At both ends of each supply winding in a dry-type transformer we need an insulating ring. It lengthens the surface path from the end turn and passes the push of the end blocks into the winding.

Sizes are from the coil's axis. The winding is 152 x 210 mm inside (corner radius 35) and 192 x 270 outside (radius 55). Air ducts run through it at front and back, from 115 to 125 mm out and 166 mm wide, and must stay open. The blocks bear 12 mm beyond the last turn.

A flat lead, 12 mm wide, leaves the winding's inner face at the front, 20 mm right of the axis on one coil and 20 mm left on the other. Its weld needs 5 mm of room all round. A tape 0.5 mm thick is later drawn round the ring and, at the front, over a tap board that stands 18 mm out from the winding. Where it lies on the ring, it must not stand out past the winding.

Hot spots reach 220 °C. Quantity: 8,000 a year, four per transformer.

This ring fills the 12 mm between the last turn and the end blocks, so it is 12 mm high and solid wherever the winding is. I wind it in place from glass cloth of thermal class 220, and the varnish bonds it to the turns.

It repeats the winding's section, with the same 10 mm ducts at front and back, so air passes straight through. The two parts of the ring join at the sides, where the winding has no duct.

At the front, the inner face is cut back 5 mm over a width of 12 + 2 x 5 = 22 mm, which clears the lead's weld. There are two such recesses, 20 mm either side of the axis, so one collar serves both coils.

The outside is 191 x 269 mm, half a millimetre inside the winding all round. At the sides and back the tape makes up that difference and ends flush; at the front the tap board holds it off the ring.

The model, in CadQuery:

```python
"""Primary collar, about the coil's axis, with its front toward -y. At the sides and back the tape makes up its last lap."""

import cadquery as cq

ROUNDING = 3  # corners of the recesses for the lead's weld
MARGIN = 12
BORE = (43, 62, 2)  # half width, half depth and corner radius of the tube's bore
TUBE_WALL, LAYERS, DUCT, BARRIER = 2, 10, 10, 1  # LAYERS: the build on either side of a winding's end duct
DUCT_END, DUCT_END_R = 3, 1  # an end duct closes this far short of the side
BAND = 0.5
LEG_PITCH = 206
TERMINAL_PITCH = 82
TERMINAL_X = [(k - 1.5) * TERMINAL_PITCH for k in range(4)]  # across the transformer, from midway between the coils
PRIMARY_LEAD_W = 12
BEAD_ROOM = 5  # round the weld of a lead to its winding
LEAD_X = TERMINAL_X[3] - LEG_PITCH / 2  # from the coil's axis


def grown(outline, build, end_duct=0):
    """A coil outline after a further build all round and a duct at front and back."""
    half_w, half_d, radius = outline
    return half_w + build, half_d + build + end_duct, radius + build


SECONDARY_IN = grown(BORE, TUBE_WALL)
OUTER_SECONDARY_IN = grown(SECONDARY_IN, LAYERS, DUCT)
SECONDARY_OUT = grown(OUTER_SECONDARY_IN, LAYERS)
PRIMARY_IN = grown(SECONDARY_OUT, BARRIER + DUCT)
PRIMARY_OUT = grown(PRIMARY_IN, 2 * LAYERS, DUCT)
MAIN_DUCT_Y = PRIMARY_IN[1] - DUCT / 2


def block(outline, height):
    """A coil outline filled solid."""
    half_w, half_d, radius = outline
    return cq.Workplane("XY").rect(2 * half_w, 2 * half_d).extrude(height).edges("|Z").fillet(radius)


# Layers that lie close at the sides and are lifted over an air duct at front and back
middle = grown(PRIMARY_IN, LAYERS)
ducts = (
    block(grown(middle, 0, DUCT), MARGIN)
    .intersect(
        cq.Workplane("XY").rect(2 * (middle[0] - DUCT_END), 2 * (middle[1] + DUCT)).extrude(MARGIN)
    )
    .cut(block(middle, MARGIN))
    .edges("|Z and (<X or >X)")
    .fillet(DUCT_END_R)
)

# The ring's inner face is cut back at the front, where a lead is welded to the winding
lead_room = (
    cq.Workplane("XY")
    .pushPoints([(-LEAD_X, -MAIN_DUCT_Y), (LEAD_X, -MAIN_DUCT_Y)])
    .rect(PRIMARY_LEAD_W + 2 * BEAD_ROOM, DUCT + 2 * BEAD_ROOM)
    .extrude(MARGIN)
    .edges("|Z")
    .fillet(ROUNDING)
)

result = (
    block(grown(PRIMARY_OUT, -BAND), MARGIN)
    .cut(block(PRIMARY_IN, MARGIN))
    .cut(ducts)
    .cut(lead_room)
)
```
